- Strut of a sprung toggle that snaps a switch from off to on and back.
- Datum: centre of its joint with an acetal rotor. That joint is an open round socket, 3.1 across and 12 long; the strut rocks in it through about 128°.
- A coil spring surrounds the strut: 9 outside, 6.8 inside, 11.3 long at off, pushing with 33 to 54 N.
- The spring's far end rests on an M4 washer (bore 4.3), which leans on two fixed rounded lips with a 2.2 gap.
- From the joint to the lips is 17.0 at off, 14.0 at dead centre and 17.8 at on. The strut must stay guided between the lips throughout.
- Height between the housing's walls: 12.7.
- Greased for life. Four per product, 120,000 a year.

A strut that rocks this far needs a round joint with a slim neck. The knob is 3 across, and behind it the neck is only 1.3 thick, to 2.5 from the joint's centre, so it can swing without striking the socket's edges. Knob and neck run the full 12 mm height, which keeps the neck at 54 / (1.3 × 12) = 3.5 MPa.

The neck widens to a spring seat 8.2 wide, 3.7 from the joint. A round spigot of 6.6 centres the spring's first coil.

From there a flat stem, 1 × 4, runs to 18.7. It passes the washer's 4.3 bore and the 2.2 gap with room to tilt, and still stands 0.9 beyond the lips at on, the longest position.

I mould it in glass-filled nylon, which is stiff in the thin stem and runs well in acetal. The mould parts at mid-height and gates on the spring seat.

The model, in FreeCAD:

```python
"""Snap follower."""

from math import radians, tan
import FreeCAD as App
import Part
from FreeCAD import Vector

DRAFT = 0.6
WALL = 1.6
FIT = 0.1
SNAP_SPRING = (1.1, 9, 4.5, 17.2, 11.3)
DOG_H = 3
KNOB_D, NECK_T, NECK_L, SEAT_AT, FOLLOWER_W, FOLLOWER_H, STEM_L, STEM_T, STEM_H = 3, 1.3, 2.5, 3.7, 8.2, 4 * DOG_H, 18.7, 1, 4


def mirrored(*points):
    """A whole outline from its right half."""
    return [*points, *((-x, *rest) for x, *rest in points[::-1])]


def section(points, z, inset=0):
    """A closed counterclockwise outline at height z, with its sides moved inward."""
    points = [Vector(x, y, z) for x, y in points]
    corners = []
    for i, p in enumerate(points):
        u = (p - points[i - 1]).normalize()
        v = (points[(i + 1) % len(points)] - p).normalize()
        corners.append(p + (v - u) * (inset / u.cross(v).z))
    return Part.makePolygon([*corners, corners[0]])


def block(x, y, z):
    """A box between limits; a single number is a width about the middle."""
    spans = [s if isinstance(s, tuple) else (-s / 2, s / 2) for s in (x, y, z)]
    return Part.makeBox(*(abs(b - a) for a, b in spans), Vector(*(min(s) for s in spans)))


def post(d, z0, z1, draft):
    """A round boss, d across at z0 and narrowing toward z1."""
    height = abs(z1 - z0)
    return Part.makeCone(d / 2, d / 2 - height * tan(radians(draft)), height, Vector(0, 0, z0), Vector(0, 0, z1 - z0))


outline = mirrored((NECK_T / 2, 0), (NECK_T / 2, NECK_L), (FOLLOWER_W / 2, SEAT_AT - 0.9), (FOLLOWER_W / 2, SEAT_AT))
inset = FOLLOWER_H / 2 * tan(radians(DRAFT))
follower = Part.makeLoft(
    [section(outline, -FOLLOWER_H / 2, inset), section(outline, 0), section(outline, FOLLOWER_H / 2, inset)],
    True,
    True,
)
for way in 1, -1:
    follower = follower.fuse(post(KNOB_D, 0, way * FOLLOWER_H / 2, DRAFT))
follower = follower.fuse(
    Part.makeCylinder(
        SNAP_SPRING[1] / 2 - SNAP_SPRING[0] - FIT, WALL, Vector(0, SEAT_AT + 0.5 - WALL / 2, 0), Vector(0, 1, 0)
    )
)
follower = follower.fuse(block(STEM_T, (SEAT_AT, STEM_L), STEM_H))

result = follower.removeSplitter()
Part.show(result)
```
